On a knife gate valve for hot slurry, this part squeezes the packing round the sliding gate, and must be able to go down 4 mm further when the gate weeps. Heights count from the top of the packing: a 74 × 6 mm gate with round edges slides 65 mm through the part, the packing fills a round-ended box of 86 × 18 mm whose rim is 11.9 mm up at its highest, and two M8 studs, 60 mm to either side of the gate's centre, reach 41.9 mm and pull with up to 7.5 kN each (12 N m on the nuts). Frame plates stand 28 mm to either side of the gate's mid-plane and the gate's drive comes down to 31.4 mm; sites are wet, and 800 valves are built a year.

The studs pull well outside the packing, so the gland is a beam as well as a plunger. Just beyond the plunger its plate is about 28 × 12.5 mm, and the stud is 17.3 mm further out: 7500 × 17.3/(28 × 12.5²/6) = 178 N/mm². Ductile iron carries that, whereas common grey iron breaks at little more. Sand casting gives plate and plunger in one piece with one flat parting, and a coating keeps off rust. The plunger is cast with draft and about 2 mm to spare, then milled to size, since sand casting can't hold its gap in the box.

The plunger is 85.4 × 17.4 mm, 0.3 mm clear of the box all round. It is 15.9 mm deep, which holds the plate 4 mm above the rim for later tightening. The milled slot through it is 75 × 7 mm, so the gate has 0.5 mm all round and the packing cannot squeeze out past it.

The plate is 134 mm long and narrows toward its ends. The studs sit in 9 mm slots, open outward, since a closed hole would leave only 2.5 mm of iron beyond it.

The part in OpenSCAD (millimetres):

```openscad
// Gland. z = 0 is the plate's underside, 15.9 mm above the top of the packing, and the plunger points down.
// BOX_FLOOR and GLAND_Z count from the pipe's axis.

$fn = 96;
eps = 0.01;

STUD_Y = 60;
GATE_W = 74;
GATE_T = 6;
THROAT = [GATE_W + 1, GATE_T + 1];  // milled slots in body and gland, which follow the gate's round edges and shut the packing in
BRAID = 6;  // width of the packing round the gate
BRAID_H = 5.3;  // height of each of the two braided rows as the gland squeezes them
CORD_H = 6.5;  // height of the cord between them, squeezed likewise
BOX_FLOOR = 76;
POCKET = [GATE_W + 2 * BRAID, GATE_T + 2 * BRAID];
SPIGOT = [POCKET[0] - 0.6, POCKET[1] - 0.6];
GLAND_Z = 109;
GLAND_T = 12.5;
GLAND_L = 134;
GLAND_W = 30;
GLAND_END = 22;
SPIGOT_H = GLAND_Z - BOX_FLOOR - 2 * BRAID_H - CORD_H;
M8_CLEAR = 9;

CORNER_R = 5;
DRAFT = 2;

// Slot along y, size = [overall length, width]
module slot(size) {
    hull()
        for (s = [-1, 1])
            translate([0, s * (size[0] - size[1]) / 2])
                circle(d = size[1]);
}

// Rounded outline, drawn in by inset
module plan(inset = 0) {
    half = [
        [GLAND_END / 2, -GLAND_L / 2],
        [GLAND_W / 2, -GATE_W / 2],
        [GLAND_W / 2, GATE_W / 2],
        [GLAND_END / 2, GLAND_L / 2]
    ];
    offset(r = CORNER_R - inset)
        offset(delta = -CORNER_R)
            polygon(concat(half, [for (p = half) -p]));
}

module gland_casting() {
    hull() {
        linear_extrude(eps)
            plan();
        translate([0, 0, GLAND_T - eps])
            linear_extrude(eps)
                plan(GLAND_T * tan(DRAFT));
    }
}

module gland() {
    difference() {
        union() {
            gland_casting();
            translate([0, 0, -SPIGOT_H])
                linear_extrude(SPIGOT_H + 1)
                    slot(SPIGOT);
        }
        translate([0, 0, -SPIGOT_H - 1])
            linear_extrude(SPIGOT_H + GLAND_T + 2) {
                slot(THROAT);
                for (y = [STUD_Y + 10, -STUD_Y - 10])
                    translate([0, y])
                        slot([20 + M8_CLEAR, M8_CLEAR]);
            }
    }
}

gland();
```
